A monitor tilts about a horizontal shaft, and its weight pulls it forward with up to 2.4 N m. A pair of springs of opposite hand, one each side of the middle, should bear 1.45 N m together in mid-travel, and friction holds the rest. This is the left-hand wound one: 100,000 a year.

Measure from the shaft's axis and the hinge's middle plane, in mid-travel. The spring goes round a 10 mm spacer and has from 0 to 21 mm beside the middle plane. Nothing else comes within 11 mm of the axis there. One end pushes down on a fixed 5 mm pin, which lies 9 mm in front of the axis and 10.1 mm below it. The other end pushes up in a 3 mm hole in the tilting bracket, 17.5 mm from the middle plane and 6.1 mm above the axis; the bracket's front face is 23 mm ahead. Travel is 13 degrees each way. Assembly can wind the spring by about a quarter turn.

Each spring owes 0.73 N m. Fitted in mid-travel, as the program draws it, it has 7.5 turns of 2 mm spring wire on a mean radius of 6.6 mm. Its inside is then 11.2 mm, so it has 0.6 mm a side on the spacer.

Free, it is a quarter turn less wound: I coil 7.25 turns on a mean radius of 6.83 mm, in the same length, with the legs 90 degrees apart. Coiled as drawn, it would give no torque in mid-travel.

With the legs' bending counted as 0.28 of a turn, the rate is 206,000 x 2⁴ / (64 x 13.2 x 7.78) = 500 N mm per radian. Wound 90 degrees, of which about 7 go in play, it gives 0.73 N m. At the wound end of the travel this rises to 0.84 N m and the wire bends to about 1,070 MPa, so hard-drawn spring wire is needed.

A pitch of 2.1 mm keeps the turns just apart and makes the coil 15.75 mm long between wire centres, inside its 21 mm.

In mid-travel the half turn puts the two straight legs on opposite sides of the axis, both pointing forward. The lower one is 11.5 mm long and just passes the pin; the upper one, 23 mm, ends flush with the bracket's front.

The part in CadQuery (millimetres):

```python
"""Left torsion spring, drawn as fitted in mid-travel, not free.

The origin is on the shaft's axis, 1.75 mm from the hinge's middle plane.
-Z points away from that plane, -Y forward and -X up.
"""

import cadquery as cq

BRACKET_Y = 23
TORSION_WIRE = 2
TORSION_R = 6.6
TORSION_TURNS = 7.5
TORSION_PITCH = 2.1
TORSION_LEG = 11.5


def make_right_torsion_spring():  # from the leg on the stop pin to the leg in the tilt bracket
    coil = cq.Wire.makeHelix(TORSION_PITCH, TORSION_TURNS * TORSION_PITCH, TORSION_R).Edges()[0]
    path = cq.Wire.assembleEdges(
        [coil.trim(coil.paramAt(k / 30), coil.paramAt((k + 1) / 30)) for k in range(30)]
    )
    spring = (
        cq.Workplane(cq.Plane(origin=coil.startPoint(), normal=coil.tangentAt(0)))
        .circle(TORSION_WIRE / 2)
        .sweep(path, isFrenet=True, transition="transformed")
    )
    ends = sorted(spring.faces("%PLANE").vals(), key=lambda f: f.Center().z)
    for end, leg in zip(ends, (TORSION_LEG, BRACKET_Y)):
        spring = spring.union(cq.Workplane(obj=cq.Solid.extrudeLinear(end, cq.Vector(0, -leg, 0))))
    return spring


result = make_right_torsion_spring().mirror("XY")
```
